This is the frame of a suction-held knife sharpener for damp kitchens, 300,000 a year. In mm from the worktop (z) and the suction disc's axis (x rearward, y sideways), it rests on the disc's edge, 52 to 57.6 across at z 5.7, clears its 27 wide hub up to z 12.6, guides a 7.6 x 5 stem, pushed rearward, on the axis and backs a 13.4 wide spring at z 17. Two cams, y ±2.8 to ±7, slide on it at z 19 under 170 N, and the lever stops behind the stem at z 25.6; it holds two plain carbide blades, 9 x 1.5 and 16.8 high, at y ±2.3, meeting at x -14.2, feet at z 34.3, loaded 20 N down and 30 N forward, steers the knife into their 40° V, whose floor is at z 46.4, and carries a cover with 2.9 screws at x -16.5, y ±13.4, z 40.3 and a 2.6 peg at x 17.7, z 27.3 to 31.8.

The cams' 170 N lands near the middle of a thin deck, while the support is out at the rim. A ring round the spring and twelve 1.5 mm ribs carry it there. Over the hub the ribs stop at z 12.8, just clear of it; further out they deepen to z 9.

I choose ABS, injection moulded with 2 mm walls. Its walls are drafted to open along the stem, so the tool needs no side cores. The front tower and the rear post are cored from below.

The stem is pushed rearward as the lever goes down, so its guide runs from z 13.6 up a buttressed block to z 25.6, where the lever also lands. 

The blades have no holes, so slim undrafted ribs in their pocket crush by 0.05 mm on each side and grip them. The peg's socket is hexagonal, 2.53 across flats, so only six lines have to yield.

The part in FreeCAD (millimetres):

```python
"""Body."""

import FreeCAD as App
import Part
from FreeCAD import Vector
from math import cos, radians, sin, tan

wall, play, edge_break = 2, 0.1, 0.4
core_draft, rib_draft, shell_draft = 0.7, 1, 2
disc_d = 60
seat_z = 5.7
hub_d = 27
stem_l, stem_w, stem_r = 7.6, 5, 1  # oblong, so that the stem cannot turn in its guide
bead_d, bead_z, bead_slope, bead_r = 60, 10.4, 0.8, 1.8
skirt_d, deck_z, deck_r = 57, 17, 3
tower_x, roof_z, tower_r = -9.1, 34.3, 0.8
ledge_x, ledge_z = -11.4, 39.3  # the tower's rear wall, which ends just under the cover
rail_y, rail_t, rail_x, rail_z, rail_r = 9, 1.6, 13.6, 20, 0.6
track_z, collar_d, collar_z, guide_draft = 19, 11.4, 13.6, 0.5
block_l, block_w, buttress_l, buttress_w = 4, 5, 6.5, 3.2  # the block between the cams, on which the lever lands
well_d, well_t = 14.2, 3.2  # a ring under the cams, round the spring
deck_ribs, deck_rib_t, deck_rib_z, deck_rib_low, deck_rib_knee = 12, 1.5, 12.8, 9, 18.5
post_x, post_d, post_z = 17.7, 6, 31.8
horn_z, pad_z = 49.8, 48.8
horn_base, horn_tip, notch_z, notch_w = 5.4, 4.8, 44.5, 0.8  # half widths at their root and tip; the floor of their notch
horn_core, horn_core_d = (-12.3, -4), 1.6  # the thicker horn's root is cored from below
pocket_wall, pocket_gap = 1.5, 0.2  # round the blades
crush, crush_d, crush_y = 0.05, 1.6, 5.3  # the pocket's ribs stand so far into the blades from each side
screw_x, screw_y, boss_d, pilot_d = -16.5, 13.4, 6.2, 2.5
boss_z, boss_low = 40.3, 29
cover_z = 42.8
seam = 0.2  # over roof and ledge, so that the cover bears on its screw pads and its peg
tip_d = 2.6
tip_h = 4.5
tip_grip = 0.07
blade_x, blade_t, blade_h = -14.2, 1.5, 16.8
blade_w = 9
blade_y = 2.3
vee = 40
cam_high = 11
cam_low = 4  # to the flat that seats when released
gusset_x = 4.4
lead_in = 0.3  # chamfer round the lower end of the stem guide
pin_z = track_z + cam_low
lift = cam_high - cam_low
under_z = cover_z - wall
pocket_z = under_z - seam
block_z = pin_z + lift - gusset_x
screw_spots = [(screw_x, side * screw_y) for side in (-1, 1)]
far = 2 * disc_d


def lean(height, angle):
    return height * tan(radians(angle))


def nearest(shapes, *points):
    """The edges or faces whose centres are nearest to the points."""
    return [min(shapes, key=lambda shape: shape.CenterOfMass.distanceToPoint(Vector(*point))) for point in points]


def both_sides(half):
    return half + [(-u, v) for u, v in reversed(half)]


def skirt_r(z):
    return skirt_d / 2 - lean(z - bead_z, shell_draft)


def back_x(z):
    """The tower's rear face."""
    return tower_x - lean(z - deck_z, rib_draft)


def rounded(points, *fillets):
    """A closed wire in the xy plane, with some corners rounded."""
    radii = dict(fillets)
    corners = [Vector(u, v, 0) for u, v in points]
    stops = []
    for i, corner in enumerate(corners):
        radius = radii.get(points[i], 0)
        if not radius:
            stops.append([corner])
            continue
        back = (corners[i - 1] - corner).normalize()
        ahead = (corners[(i + 1) % len(corners)] - corner).normalize()
        half = back.getAngle(ahead) / 2
        middle = corner + (back + ahead).normalize() * (radius / sin(half) - radius)
        stops.append([corner + back * (radius / tan(half)), middle, corner + ahead * (radius / tan(half))])
    edges = []
    for i, stop in enumerate(stops):
        edges.append(Part.LineSegment(stops[i - 1][-1], stop[0]).toShape())
        if len(stop) == 3:
            edges.append(Part.Arc(*stop).toShape())
    return Part.Wire(edges)


def turned(points, *fillets):
    """A profile of radius and height, with some corners rounded, turned about z."""
    profile = Part.Face(rounded(points, *fillets))
    profile.rotate(Vector(0, 0, 0), Vector(1, 0, 0), 90)
    return profile.revolve(Vector(0, 0, 0), Vector(0, 0, 1), 360)


def prism(corners, sweep):
    return Part.Face(Part.makePolygon([*corners, corners[0]])).extrude(sweep)


def side_cut(points):
    """A profile of x and z, right across the part."""
    return prism([Vector(x, -far, z) for x, z in points], Vector(0, 2 * far, 0))


def front_cut(points):
    """A profile of y and z, right along the part."""
    return prism([Vector(-far, y, z) for y, z in points], Vector(2 * far, 0, 0))


def drafted_round(d, root, end, angle, x=0, y=0):
    """A boss or a cored hole along z: d across at its root, narrowing toward its end."""
    height = abs(end - root)
    return Part.makeCone(d / 2, d / 2 - lean(height, angle), height, Vector(x, y, root), Vector(0, 0, end - root))


def drafted_bar(start, length, width, height, angle):
    """A bar that runs rearward from its start and narrows upward."""
    inset = lean(height, angle)
    bar = Part.makeWedge(0, 0, -width / 2, inset - width / 2, inset,
                         length, height, width / 2, width / 2 - inset, length - inset)
    bar.rotate(Vector(0, 0, 0), Vector(1, 0, 0), 90)
    bar.translate(Vector(*start))
    return bar


def loft(bottom, top, z, height):
    bottom.translate(Vector(0, 0, z))
    top.translate(Vector(0, 0, z + height))
    return Part.makeLoft([bottom, top], True)


def widening_hole(plan, room, z, height):
    """A hole that widens upward, from a plan with room all round."""
    return loft(plan(room), plan(room + lean(height, guide_draft)), z, height)


def tower(inset, top_line):
    """The front segment of the skirt's cone, up to a top line that is given from rear to front."""
    root, top = deck_z - deck_r - 1, top_line[0][1]
    segment = turned([(0, root), (skirt_r(root) - inset, root), (skirt_r(top) - inset, top), (0, top)])
    segment = segment.common(side_cut([(-far, 0), (back_x(0) - inset, 0), (back_x(top) - inset, top), *top_line]))
    rear = max(segment.Faces, key=lambda face: face.CenterOfMass.x)
    edges = sorted(rear.Edges, key=lambda edge: edge.CenterOfMass.y)
    return segment.makeFillet(tower_r, [edges[0], edges[-1]])


def body_hollow(inset):
    # The room under deck, track and tower, into which the disc rises
    deck = deck_z - inset
    brow = (skirt_r(deck) - inset, deck)
    return (
        turned([(0, 0), (skirt_r(0) - inset, 0), brow, (0, deck)], (brow, deck_r - inset))
        .fuse(tower(inset, [(-far, roof_z - inset)]))
        .fuse(drafted_bar((ledge_x - inset, 0, deck), rail_x - ledge_x, 2 * (rail_y - inset), track_z - deck_z, rib_draft))
    )


def body_ribs():
    # A ring and radial ribs under the deck carry the cams' load out to skirt and tower; they deepen outside the disc's hub
    ring_d = well_d + 2 * well_t + 2 * lean(track_z - deck_rib_z, core_draft)
    ribbing = drafted_round(ring_d, track_z, deck_rib_low, core_draft)
    section = both_sides([(deck_rib_t / 2 + lean(z - deck_rib_z, core_draft), z) for z in (deck_rib_low, track_z)])
    for i in range(deck_ribs // 2):
        rib = front_cut(section)
        rib.rotate(Vector(0, 0, 0), Vector(0, 0, 1), (i + 0.5) * 360 / deck_ribs)
        ribbing = ribbing.fuse(rib)
    ribbing = ribbing.cut(
        turned([(0, 0), (deck_rib_knee, 0), (deck_rib_knee, deck_rib_low), (hub_d / 2, deck_rib_z), (well_d / 2, deck_rib_z),
                (well_d / 2 - play, track_z), (0, track_z)])
    )
    front = [(ledge_x + wall / 4 - lean(z - deck_z, rib_draft), z) for z in (far, 0)]
    return ribbing.common(side_cut([*front, (far, 0), (far, far)])).common(body_hollow(wall / 4))


def body_block():
    # A buttressed block behind the stem carries the guide up to the pin, where cam and thumb push rearward
    start, height = (stem_l / 2, 0, track_z), block_z - track_z
    block = drafted_bar(start, block_l, block_w, height, guide_draft)
    return block.fuse(drafted_bar(start, buttress_l, buttress_w, height, guide_draft))


def body_horns():
    """Two horns that rise from the tower's rear wall. Their notch is a little wider than the V, and steers the knife."""
    notch_top = notch_w / 2 + lean(horn_z - notch_z, vee / 2)
    horns = front_cut(both_sides([(horn_base, roof_z), (horn_tip, horn_z), (notch_top, horn_z), (notch_w / 2, notch_z)]))
    return horns.common(side_cut([(blade_x, roof_z), (back_x(roof_z), roof_z), (back_x(horn_z), horn_z),
                                  (ledge_x + horn_z - pad_z, horn_z), (ledge_x, pad_z), (blade_x, pad_z)]))


def stem_plan(room):
    """The stem from above, with room all round."""
    x, y = stem_l / 2 + room, stem_w / 2 + room
    corners = [(-x, -y), (x, -y), (x, y), (-x, y)]
    return rounded(corners, *[(corner, stem_r + room) for corner in corners])


def blade_plan(room, inner_r=0):
    """The two blades from above, with room all round."""
    side_x, near_y, far_y = blade_t + room, blade_w / 2 - blade_y + room, blade_w / 2 + blade_y + room
    half = [(room, -near_y), (side_x, -near_y), (side_x, far_y), (-room, far_y)]
    outline = [(blade_x + side * x, side * y) for side in (1, -1) for x, y in half]
    return rounded(outline, (outline[0], inner_r), (outline[4], inner_r))


def blade_pocket():
    # The draft rounds the two inner corners more and more toward the top, from all but sharp at the roof
    room, height = pocket_gap + pocket_wall, pocket_z - roof_z
    bottom, top = [blade_plan(room - inset, inset) for inset in (0.002, lean(height, rib_draft))]
    return loft(bottom, top, roof_z, height)


def crush_ribs():
    # Undrafted ribs with a lead-in, which squeeze the blades together and grip the faces and edges of each
    r, off = crush_d / 2, crush_d / 2 - crush
    rib = turned([(0, roof_z), (r, roof_z), (r, pocket_z - r), (r / 2, pocket_z), (0, pocket_z)])
    spots = [(blade_t + off, 0), (blade_t + off, crush_y), (-off, crush_y),
             (blade_t / 2, blade_y + blade_w / 2 + off), (blade_t / 2, blade_y - blade_w / 2 - off)]
    return [rib.translated(Vector(blade_x + side * x, side * y, 0)) for side in (-1, 1) for x, y in spots]


# Skirt with its bead, deck and tower
crest = (bead_d / 2 - lean(bead_z - seat_z, shell_draft), bead_z - bead_slope)
root, brow = (skirt_r(bead_z), bead_z), (skirt_r(deck_z), deck_z)
body = turned(
    [(0, seat_z), (bead_d / 2, seat_z), crest, root, brow, (0, deck_z)],
    (crest, bead_r), (root, edge_break), (brow, deck_r),
)
body = body.fuse(tower(0, [(ledge_x + play, ledge_z), (ledge_x, roof_z), (-far, roof_z)]))

# Cam track between two rails
body = body.fuse(drafted_bar((ledge_x, 0, deck_z), rail_x - ledge_x, 2 * rail_y - rail_t, track_z - deck_z, rib_draft))
for y in (rail_y - rail_t / 2, rail_t / 2 - rail_y):
    body = body.fuse(drafted_bar((ledge_x, y, deck_z), rail_x - ledge_x, rail_t, rail_z - deck_z, rib_draft))
body = body.removeSplitter()
rail_mid = (tower_x + rail_x) / 2
body = body.makeFillet(rail_r, nearest(body.Edges, (rail_mid, -rail_y, deck_z), (rail_mid, rail_y, deck_z)))
body = body.fuse(body_block()).cut(body_hollow(wall)).fuse(body_ribs())

# Stem guide, from the collar that centres the spring to the top of the block
body = body.fuse(drafted_round(collar_d, track_z - wall, collar_z, rib_draft))
body = body.cut(widening_hole(stem_plan, play, collar_z, block_z - collar_z)).removeSplitter()
body = body.makeChamfer(lead_in, nearest(body.Faces, (0, 0, collar_z))[0].Edges)

# Rear post
body = body.fuse(drafted_round(post_d, deck_z, post_z, shell_draft, post_x))
body = body.makeFillet(edge_break, nearest(body.Edges, (post_x, 0, deck_z), (post_x, 0, post_z)))
body = body.cut(drafted_round(post_d / 2, deck_z - wall, post_z - tip_h - wall, rib_draft, post_x))
hex_r = (tip_d - tip_grip) / cos(radians(30)) / 2
hexagon = [Vector(post_x + hex_r * cos(radians(60 * i)), hex_r * sin(radians(60 * i)), post_z) for i in range(6)]
body = body.cut(prism(hexagon, Vector(0, 0, -tip_h - edge_break)))
body = body.fuse(body_horns())

# Blade pocket and screw bosses
body = body.fuse(blade_pocket())
body = body.cut(widening_hole(blade_plan, pocket_gap, roof_z, blade_h))
for rib in crush_ribs():
    body = body.fuse(rib)
body = body.cut(drafted_round(horn_core_d, roof_z - wall, ledge_z, rib_draft, *horn_core))
for x, y in screw_spots:
    body = (
        body.fuse(drafted_round(boss_d, roof_z, boss_z, rib_draft, x, y))
        .fuse(drafted_round(boss_d, roof_z - wall, boss_low, rib_draft, x, y))
        .cut(drafted_round(pilot_d, boss_z, boss_low, core_draft, x, y))
    )

result = body.removeSplitter()
Part.show(result)
```
